Each side of a sandwich maker's lid hinge turns on one fixed pivot, put in from outside. Sizes are measured along the hinge axis from the cooker's mid-plane.

- A fixed strut spans 15.3 to 23.45 mm. It has an M5 thread from 15.3 to 20.75 mm, and outside that a 5.2 mm relief and an 8.8 mm, 90° countersink.
- The lid's strut spans 9.5 to 14.8 mm, but a channel for the removable pin cuts it away out to 12.8 mm. Its upright slot, left from there to 14.8 mm, is 4.2 mm wide and 5.2 mm high, and must slide and turn on the pivot.
- A removable pin's fork, 4.1 mm wide, reaches from 12.3 in to 9.0 mm and drops over the same pivot.
- Nothing may stand out of the fixed strut's outer face.
- Worst side load: 130 N, when a hand pushes the open lid against its stop.
- Heat, steam and washing-up water.
- Two per cooker, 200,000 a year.

Two moving pieces share this pivot, so its inner end is a plain round tip, 3.9 mm across. That suits both the 4.2 mm slot and the 4.1 mm fork. Behind the tip an M5 thread engages the strut over about 5.4 mm.

The 7.6 mm countersunk head seats 0.3 mm below the strut's face. From there the screw is 13.2 mm long, and its tip stops about 0.9 mm short of the fork's floor.

If all 130 N acted at the very end of the 5.1 mm tip, the bending stress would be 130 × 5.1 / (π × 3.9³ / 32) = 114 MPa, below the roughly 200 MPa yield of soft stainless steel 304.

At 200,000 a year the screw is cold-headed with its cross recess and plain tip. The thread is then rolled and the piece passivated.

The model, in CadQuery:

```python
"""Pivot screw. z is 0 at the head's outer face, 23.15 mm from the cooker's mid-plane; the tip points inward, toward -z."""

import cadquery as cq

PIVOT_D = 5
PIVOT_TIP_D = 3.9
PIVOT_HEAD_D = 7.6
PIVOT_L = 13.2
PIVOT_THREAD_L = 7.8
RECESS_L = 4.4
RECESS_W = 1.1
RECESS_H = 1.5
RECESS_CONE = (1.6, 2.3)


def turned(profile):
    return cq.Workplane("XZ").polyline(profile).close().revolve(360, (0, 0), (0, 1))


def cross_recess():
    """The wings of the recess. Round its tapered middle they are flat-bottomed"""
    return (
        cq.Workplane("XY")
        .rect(RECESS_L, RECESS_W)
        .extrude(-RECESS_H)
        .union(cq.Workplane("XY").rect(RECESS_W, RECESS_L).extrude(-RECESS_H))
    )


RECESS_MIDDLE = [(0, -RECESS_CONE[1]), (RECESS_CONE[0], 0)]


def pivot_profile(thread_d=PIVOT_D):
    head, tip, cone = PIVOT_HEAD_D / 2, PIVOT_TIP_D / 2, (PIVOT_HEAD_D - thread_d) / 2
    return [*RECESS_MIDDLE, (head, 0), (head, -0.3), (thread_d / 2, -0.3 - cone), (thread_d / 2, -PIVOT_THREAD_L), (tip, -PIVOT_THREAD_L - 0.3),
            (tip, 0.3 - PIVOT_L), (tip - 0.3, -PIVOT_L), (0, -PIVOT_L)]


result = turned(pivot_profile()).cut(cross_recess())
```
